We need 500 covers a year to close the 56 mm cylinder of an 80 mm round air gripper at 7 bar and to carry its mounting face, which is z = 0, with y toward the rear. The housing's lower face lies at z 9, with four M4 threads on the axes of a 68 mm circle for 12 mm long screws, a 3 mm pin standing 3 mm out at x 31.4, y −13, and 2 mm air passages at radius 32, 30 degrees each side of the rear, each with an O-ring sunk in the housing round its mouth; the piston must stop at z 13.5, and an air feed enters the cylinder wall from z 13 up. Below, an adapter brings a 25 mm boss, a 4 mm dowel at y −20, M5 threads on the diagonals of a 70 mm circle for screws that come down through the housing and, on some robots, air to M5 ports under the passages, while switch leads come down at x ±9.5, y 34.5.

At 7 bar the air pushes with π/4 × 56² × 0.7 = 1,724 N, or 431 N on each M4 screw, which a 9 mm flange of 7075-T6 carries. The cover is turned from bar, drilled and notched, then hard anodised.

A 55.88 mm spigot centres it in the cylinder. Its groove, 53.6 mm across, squeezes a 1.5 mm O-ring by 20%. The spigot ends at z 13, so it leaves the air feed open, and a 30 mm pad rises 0.5 mm further to stop the piston while air still reaches round it.

The M4 heads sit 0.5 mm below the mounting face. A recess 2 mm deep takes the adapter's boss, and the M5 ports meet the passages from below. Six notches, 6 mm wide, cut the rim: the rear pair lets the switch leads out, and the others are for a lever to lift the cover off. Only the rear pair runs through all 9 mm of the flange. Cut like that, the other four would give a lever the housing above it but no face of the cover to press down on, so they stop 3 mm below the upper face, at z 6, which leaves a 6 mm floor for the lever.

The model, in build123d:

```python
"""Base cover. Shuts the cylinder and carries the mounting face."""

import math
from build123d import *

M5 = (5, 0.8, 4.2)
TAP_RUN_OUT = 1.6
MOUTH = 0.3  # chamfer at tapped and reamed mouths
REAM_STOCK, REAM_RUN_OUT = 0.2, 0.6
BREAK, LEAD_IN = 0.3, 0.5  # edge breaks, and chamfers that guide a piece in
BODY_D = 80
BODY_R = BODY_D / 2
SEAM_Z = 9
MOUNT_PCD = 70
MOUNT_D = 5.5
STROKE = 6  # of the piston and of each jaw
BORE = 56
ROOF_Z = 27.5
SEAL_GROOVE_W = 2
PISTON_H = 8
PISTON_Z = ROOF_Z - PISTON_H
NOTCH_W, NOTCH_PITCH, NOTCH_Y = 6, 19, 35  # the rear pair lets the switch leads out; a lever in the others lifts the cover off
LEVER_FLOOR_Z = 6  # the face that the lever presses down on
SIDE_NOTCH_X, SIDE_NOTCH_Y = 34.5, 11.5
SPIGOT_D, SPIGOT_Z, PAD_D = BORE - 0.12, 13, 30
SPIGOT_GROOVE_D = 53.6
SPIGOT_GROOVE_Z = 10
PAD_Z = PISTON_Z - STROKE
SCREW_PCD = 68
SCREW_HOLE = 4.5
SCREW_BORE_D = 8
SCREW_SEAT_Z = 4.5
CLOCK_ANGLE = -22.5
CLOCK_IN_COVER = 3.5
CLOCK_HOLE = 3.1
PILOT_D, PILOT_DEPTH, LOCATOR_D, LOCATOR_Y, LOCATOR_DEPTH = 25, 2, 4, -20, 6  # 25 H7 and 4 H7 for the adapter plate
PORT_ANGLE = 30
OPEN_PORT_Z = 17.3
CLOSE_PORT_Z = 22.2
FEED_OFFSET = 3.3
RISER_R, RISER_D = 32, 2
BOTTOM_THREAD = 6.4


def polar(radius, angle):
    return radius * math.cos(math.radians(angle)), radius * math.sin(math.radians(angle))


def rim(offset):
    """How far out the 80 mm circle lies at this distance from a centre line."""
    return math.sqrt(BODY_R**2 - offset**2)


MOUNT_HOLES = [polar(MOUNT_PCD / 2, a) for a in range(45, 360, 90)]
COVER_SCREWS = [polar(SCREW_PCD / 2, a) for a in range(0, 360, 90)]
CLOCK_PIN = polar(SCREW_PCD / 2, CLOCK_ANGLE)
NOTCHES = [(-90, -NOTCH_PITCH / 2, NOTCH_Y), (-90, NOTCH_PITCH / 2, NOTCH_Y), (180, -SIDE_NOTCH_Y, SIDE_NOTCH_X),
           (0, SIDE_NOTCH_Y, SIDE_NOTCH_X), (90, -NOTCH_PITCH / 2, NOTCH_Y), (90, NOTCH_PITCH / 2, NOTCH_Y)]
PORTS = [(90 + PORT_ANGLE, OPEN_PORT_Z, OPEN_PORT_Z - FEED_OFFSET), (90 - PORT_ANGLE, CLOSE_PORT_Z, CLOSE_PORT_Z + FEED_OFFSET)]
RISERS = [polar(RISER_R, way) for way, _, _ in PORTS]


def facing(point, normal):
    return Plane(origin=point, z_dir=normal)


def drilled_depth(thread, depth):
    return depth + TAP_RUN_OUT * thread[1]


def tapped_hole(thread, depth):
    CounterSinkHole(thread[0] / 2, thread[0] / 2 + MOUTH, depth, 90)
    Hole(thread[2] / 2, drilled_depth(thread, depth))


def reamed_hole(d, depth):
    CounterSinkHole(d / 2, d / 2 + MOUTH, depth, 90)
    Hole((round(d, 1) - REAM_STOCK) / 2, depth + REAM_RUN_OUT)


def flared_side(offset, side, run_out=3):
    """Where a slot's wall at this offset turns into its lead-in at the rim, and a point beyond the rim."""
    x = rim(offset) - LEAD_IN
    return [(x, offset), (x + run_out, offset + side * run_out)]


with BuildPart() as cover:
    # Turned blank: pilot recess, spigot with its seal groove, stop pad for the piston
    spigot_r, groove_top = SPIGOT_D / 2, SPIGOT_GROOVE_Z + SEAL_GROOVE_W
    with BuildSketch(Plane.XZ):
        Polygon((0, PILOT_DEPTH), (PILOT_D / 2, PILOT_DEPTH), (PILOT_D / 2, BREAK), (PILOT_D / 2 + BREAK, 0),
                (BODY_R - LEAD_IN, 0), (BODY_R, LEAD_IN), (BODY_R, SEAM_Z - BREAK), (BODY_R - BREAK, SEAM_Z),
                (spigot_r, SEAM_Z), (spigot_r, SPIGOT_GROOVE_Z), (SPIGOT_GROOVE_D / 2, SPIGOT_GROOVE_Z),
                (SPIGOT_GROOVE_D / 2, groove_top), (spigot_r, groove_top), (spigot_r, SPIGOT_Z - LEAD_IN),
                (spigot_r - LEAD_IN, SPIGOT_Z), (PAD_D / 2, SPIGOT_Z), (PAD_D / 2, PAD_Z), (0, PAD_Z), align=None)
    revolve(axis=Axis.Z)

    # Notches in the rim
    for way, offset, reach in NOTCHES:
        right, left = offset - NOTCH_W / 2, offset + NOTCH_W / 2
        floor = 0 if way == 90 else LEVER_FLOOR_Z  # only the rear pair runs right through
        with BuildSketch(Plane.XY.offset(floor).rotated((0, 0, way))):
            with BuildLine():
                Polyline((reach, right), *flared_side(right, -1), *flared_side(left, 1)[::-1], (reach, left))
                ThreePointArc((reach, left), (reach - NOTCH_W / 2, offset), (reach, right))
            make_face()
        extrude(amount=SEAM_Z - floor, dir=(0, 0, 1), mode=Mode.SUBTRACT)

    # Holes from the mounting face
    with Locations(*[facing((*at, 0), (0, 0, -1)) for at in MOUNT_HOLES]):
        CounterSinkHole(MOUNT_D / 2, MOUNT_D / 2 + MOUTH, None, 90)
    with Locations(*[facing((*at, 0), (0, 0, -1)) for at in COVER_SCREWS]):
        CounterBoreHole(SCREW_HOLE / 2, SCREW_BORE_D / 2, SCREW_SEAT_Z)
    with Locations(*[facing((*at, 0), (0, 0, -1)) for at in RISERS]):
        tapped_hole(M5, BOTTOM_THREAD)
    with Locations(facing((0, LOCATOR_Y, 0), (0, 0, -1))):
        reamed_hole(LOCATOR_D, LOCATOR_DEPTH)

    # Holes from the seam face
    with Locations(*[(*at, SEAM_Z) for at in RISERS]):
        Hole(RISER_D / 2)
    with Locations((*CLOCK_PIN, SEAM_Z)):
        reamed_hole(CLOCK_HOLE, CLOCK_IN_COVER)

result = cover.part
```
